Handle for a cupboard door, gripped with the fingers and used many times a day.

- It sits level on a flat wooden door face. Datum: that face and the middle of the handle.
- Two M4 screws come through the door from inside, 43 mm left and right of the middle, and stand 11 mm out of the face.
- The door opens with about 23 N outward at the handle.
- Someone may lean on it with 150 N downward.
- It may stand out up to 40 mm.
- Small, black and smooth, with no fixings visible from outside.
- 400 a year; a mould or die won't pay.

At 400 a year the handle is best cut from stock, so I mill it from aluminium 6061 bar. It is 94 mm long, 16 mm high and stands out 25 mm.

The opening for the fingers is 78 mm wide and 20 mm deep, behind a bar 5 mm thick. Its inner corners have a 10 mm radius. A cutter needs round corners anyway, and the large radius makes the posts sweep into the bar.

The posts are 8 mm wide, which leaves 2 mm of metal beside each M4 thread. Leaning with 150 N bends each post at 75 x 22.5 / 341 = 5 MPa, so strength isn't the limit. The 16 mm height matters more at the screws: a post tips about its lower edge, 8 mm from the screw, which then pulls with about 210 N.

The holes are drilled 16 mm and tapped 13 mm, so the 11 mm of screw never bottoms. After tumbling, the handle is powder coated black with the threads masked.

CAD program (OpenSCAD, mm):

```openscad
// Pull.

$fn = 96;

PULL_L = 94;
PULL_H = 16;
PULL_POST = 8;
PULL_R = 10;  // the posts sweep into the bar
PULL_OUT = 25;
PULL_BAR = 5;
PULL_THREAD = 4;
PULL_CORE = 3.3;
PULL_DRILLED = 16;
PULL_TAPPED = 13;
PULL_CENTRES = PULL_L - PULL_POST;
PULL_GAP = PULL_L - 2 * PULL_POST;

eps = 0.01;

module gap() {
    linear_extrude(PULL_H + 2 * eps, center = true)
        offset(r = PULL_R)
            square([PULL_GAP - 2 * PULL_R, 2 * (PULL_OUT - PULL_BAR - PULL_R)], center = true);
}

module tapped_hole() {
    rotate([90, 0, 0])
        translate([0, 0, -eps]) {
            cylinder(d = PULL_CORE, h = PULL_DRILLED + eps);
            cylinder(d = PULL_THREAD, h = PULL_TAPPED + eps);
        }
}

module pull() {
    difference() {
        translate([0, -PULL_OUT / 2, 0])
            cube([PULL_L, PULL_OUT, PULL_H], center = true);
        gap();
        for (x = [-PULL_CENTRES / 2, PULL_CENTRES / 2])
            translate([x, 0, 0])
                tapped_hole();
    }
}

pull();
```
